Two of these, identical and face to face, form the motor pod at the end of a drone's arm. Datum: the rotor axis, in the seam at the arm's mid-height.

The arm comes in from −x and ends 34 mm from the axis. It is 24 mm wide and 52 high, with a bead 0.7 proud and 3 high along each side in the seam. It has an M4 thread, top and bottom, at x = −50.

Each half carries a motor with a 66 mm base, four M3 threads 5.5 deep on a 40 mm circle at 45°, and air openings at 22 mm radius on both axes. Three phase leads pass a grommet that needs a 14 mm hole at y = 22. A speed controller, 38 × 20 × 8 mm, lies inside and must lose its heat. Both motors together pull 137 N; each twists with up to 1.45 N m. Outdoors, dry. 1,200 a year.

I treat the half as a cup with a socket, open at the seam, so one set-up cuts the whole inside. It is milled from 7075, which also carries the controller's heat to the air.

The cup is 66 mm across, like the motor's base, and 29 high with 2 mm walls. Its floor is 3 mm thick: it takes countersunk M3 × 8 screws from inside, which then reach 5 mm into the motor. The socket is 24.2 mm wide and runs to 58 mm from the axis, so it grips 24 mm of arm, with a groove for the bead. A 4.5 mm hole takes the M4 screw.

Three 14 mm holes match the motor's openings. One holds the grommet, the others pass air. Two ears beside the socket close the seam: one has a clearance hole and the other an M3 thread, so a half turned over fits its twin.

The part in FreeCAD (millimetres):

```python
"""Pod half. A cup that carries one motor and its controller, with half of the socket for the arm."""

import math
import FreeCAD as App
import Part
from FreeCAD import Vector

ARM_W = 24
ARM_H = 52
BEAD_H, BEAD_W = 0.7, 3
TIP_BOLT = 50  # from the tip screw to the rotor axis
POD_D, POD_H = 66, 29
POD_WALL = 2
POD_EDGE, POD_BLEND = 2, 5
SOCKET_L, SOCKET_W, BEAD_ROOM = 58, ARM_W + 0.2, BEAD_W / 2 + 0.3
SINK_D = 6.72  # ISO 10642 M3
EAR_X, EAR_Y, EAR_H, EAR_R = -41, 17.5, 7, 4
VENT_R = 22
VENT_D = 14
MOTOR_PCD = 40  # four M3, whose heads lie clear of the speed controller
CLEAR = {1.6: 1.8, 3: 3.4, 4: 4.5, 5: 5.5}  # clearance holes


def polar(radius, angle, x=0, y=0, z=0):
    a = math.radians(angle)
    return Vector(x + radius * math.cos(a), y + radius * math.sin(a), z)


def arc(x, y, radius, start, end):
    """Three points of an arc about (x, y)."""
    return [polar(radius, a, x, y) for a in (start, (start + end) / 2, end)]


def outline(parts):
    """A face through corners (one point) and arcs (three points), joined by lines."""
    edges = []
    for part, following in zip(parts, parts[1:] + parts[:1]):
        if len(part) == 3:
            edges.append(Part.Arc(*part).toShape())
        if part[-1].distanceToPoint(following[0]) > 1e-6:
            edges.append(Part.LineSegment(part[-1], following[0]).toShape())
    return Part.Face(Part.Wire(edges))


def blend(side):
    """Centre of the blend between the line y = side and the pod's circle, and its angle about the origin."""
    y = side + POD_BLEND
    x = -math.sqrt((POD_D / 2 + POD_BLEND) ** 2 - y ** 2)
    return x, y, math.degrees(math.atan2(y, x))


def pod_plan():
    half = SOCKET_W / 2 + POD_WALL
    x, y, turn = blend(half)
    return outline([
        [Vector(-SOCKET_L, -half, 0)],
        arc(x, -y, POD_BLEND, 90, 180 - turn),
        arc(0, 0, POD_D / 2, -turn, turn),
        arc(x, y, POD_BLEND, turn - 180, -90),
        [Vector(-SOCKET_L, half, 0)],
    ])


def ear_plan():
    """Both ears, joined through the inside of the pod."""
    half, ear_end, ear_side = SOCKET_W / 2 + POD_WALL, EAR_X - EAR_R - 1, EAR_Y + EAR_R
    x, y, turn = blend(ear_side)
    return outline([
        arc(ear_end - POD_BLEND, -half - POD_BLEND, POD_BLEND, 90, 0),
        arc(ear_end + 2, -ear_side + 2, 2, 180, 270),
        arc(x, -y, POD_BLEND, 90, 180 - turn),
        arc(x, y, POD_BLEND, turn - 180, -90),
        arc(ear_end + 2, ear_side - 2, 2, 90, 180),
        arc(ear_end - POD_BLEND, half + POD_BLEND, POD_BLEND, 0, -90),
    ])


pod = pod_plan().extrude(Vector(0, 0, POD_H))
rim = [e for e in pod.Edges
       if e.CenterOfMass.z > POD_H - 0.001 and e.CenterOfMass.x > -SOCKET_L + 0.001]
pod = pod.makeFillet(POD_EDGE, rim)
pod = pod.fuse(ear_plan().extrude(Vector(0, 0, EAR_H))).removeSplitter()

# the cup's seam faces the socket
cup = Part.makeCylinder(POD_D / 2 - POD_WALL, ARM_H / 2).rotated(Vector(0, 0, 0), Vector(0, 0, 1), 180)
socket = Part.makeBox(SOCKET_L, SOCKET_W, ARM_H / 2, Vector(-SOCKET_L, -SOCKET_W / 2, 0))
bead_w = SOCKET_W + 2 * BEAD_H
bead = Part.makeBox(SOCKET_L, bead_w, BEAD_ROOM, Vector(-SOCKET_L, -bead_w / 2, 0))  # room for the arm's bead
pod = pod.cut(cup).cut(socket).cut(bead).removeSplitter()

holes = []
for angle in (-90, 0, 90):
    holes.append(Part.makeCylinder(VENT_D / 2, POD_H, polar(VENT_R, angle)))
for angle in (45, 135, 225, 315):
    at = polar(MOTOR_PCD / 2, angle, z=ARM_H / 2)
    holes.append(Part.makeCylinder(CLEAR[3] / 2, POD_H, at))
    holes.append(Part.makeCone(SINK_D / 2, CLEAR[3] / 2, (SINK_D - CLEAR[3]) / 2, at))
holes.append(Part.makeCylinder(CLEAR[4] / 2, POD_H, Vector(-TIP_BOLT, 0, 0)))
holes.append(Part.makeCylinder(CLEAR[3] / 2, EAR_H, Vector(EAR_X, EAR_Y, 0)))
holes.append(Part.makeCylinder(3 / 2, EAR_H, Vector(EAR_X, -EAR_Y, 0)))
for hole in holes:
    pod = pod.cut(hole)

result = pod.removeSplitter()
Part.show(result)
```
